Design the piece that ties a rotor motor to the end of its arm on a camera drone.

Datum: the rotor axis, with z = 0 in the plane of the arm tube's axis. The tube, 20 mm across, comes in along -x and ends at x = -27. Its motor lead comes out of that end.

Two pairs of clamp halves hold the tube, centred on x = -32 and -49, each 7 mm long and 33 wide. Their feet close on a 5 mm thickness about z = 0, with M2.5 screws at y = ±13.3. One foot of each upper half stands 0.6 mm clear of that thickness, so that its screw draws the clamp shut on the tube: the foot at +y for x = -32, the one at -y for x = -49.

The motor stands on a carrier plate whose top is at z = -2.5, with M2.5 screws coming up through it on a 49 mm circle at 45°. The motor's foot and the wires round it fill a 40 mm circle. Its spinning rim, 47 mm across, begins at z = 7.

Loads are 23 N up and 0.56 N m about the rotor axis. It flies outdoors; we build 6,000 a year.

Everything this piece touches lies within one 5 mm layer, so it can be a flat profile milled from 6061 plate.

A ring with a 42 mm bore clears the motor's foot and wires. Four ears carry the M2.5 threads for the carrier plate. Two prongs run back along the tube with 20.4 mm between them, which is 0.2 mm clear on each side. The same gap cuts through the ring, so the lead passes straight from the tube to the motor. The carrier plate below bridges the opening.

The prongs are 6.3 mm wide and end at x = -54, past the second clamp. Their weakest section is at the first clamp's screw holes, where 3.4 mm of width remains in each. The first clamp grips only one prong, and the second clamp the other. If that one prong takes the whole 23 N x 32 mm = 0.74 N m, it sees 52 MPa, which 6061 bears easily.

Inside corners have a radius of at least 1.5 mm for the cutter. The top at z = 2.5 stays 4.5 mm below the spinning rim.

CAD program (build123d, mm):

```python
"""Motor frame."""

import math
from build123d import *

CLEAR = {2: 2.4, 2.5: 2.9, 3: 3.4, 4: 4.5}
FRAME_T, FRAME_D, FRAME_BORE, EAR_R, EAR_CIRCLE = 5, 49, 42, 3.5, 49
PRONG_END, PRONG_GAP, CLAMP_W, CLAMP_SCREW_Y, CLAMP_X = -54, 20.4, 33, 13.3, (-32, -49)


def polar(radius, angle):
    return radius * math.cos(math.radians(angle)), radius * math.sin(math.radians(angle))


def around(diameter, count=4, start=45):
    return [polar(diameter / 2, start + 360 * k / count) for k in range(count)]


def corners(sketch):
    """The vertices at which a sketch's outline has a kink."""
    def kinked(vertex):
        at = Vector(vertex)
        ways = [e.tangent_at(t) for e in sketch.edges() for t in (0, 1) if (e @ t - at).length < 1e-4]
        return len(ways) == 2 and abs(ways[0].dot(ways[1])) < 0.999
    return [v for v in sketch.vertices() if kinked(v)]


def clamp_screws():
    return [(x, y) for x in CLAMP_X for y in (-CLAMP_SCREW_Y, CLAMP_SCREW_Y)]


with BuildPart() as frame:
    with BuildSketch(Plane.XY.offset(-FRAME_T / 2)) as outline:
        Circle(FRAME_D / 2)
        Rectangle(-PRONG_END, CLAMP_W, align=(Align.MAX, Align.CENTER))
        with Locations(*around(EAR_CIRCLE)):
            Circle(EAR_R)
        fillet([v for v in corners(outline) if v.X > PRONG_END + 1], 2.2)
        Circle(FRAME_BORE / 2, mode=Mode.SUBTRACT)
        Rectangle(-PRONG_END + 1, PRONG_GAP, align=(Align.MAX, Align.CENTER), mode=Mode.SUBTRACT)
        fillet(corners(outline), 1.5)
        with Locations(*around(EAR_CIRCLE)):
            Circle(2.5 / 2, mode=Mode.SUBTRACT)
        with Locations(*clamp_screws()):
            Circle(CLEAR[2.5] / 2, mode=Mode.SUBTRACT)
    extrude(amount=FRAME_T)

result = frame.part
```
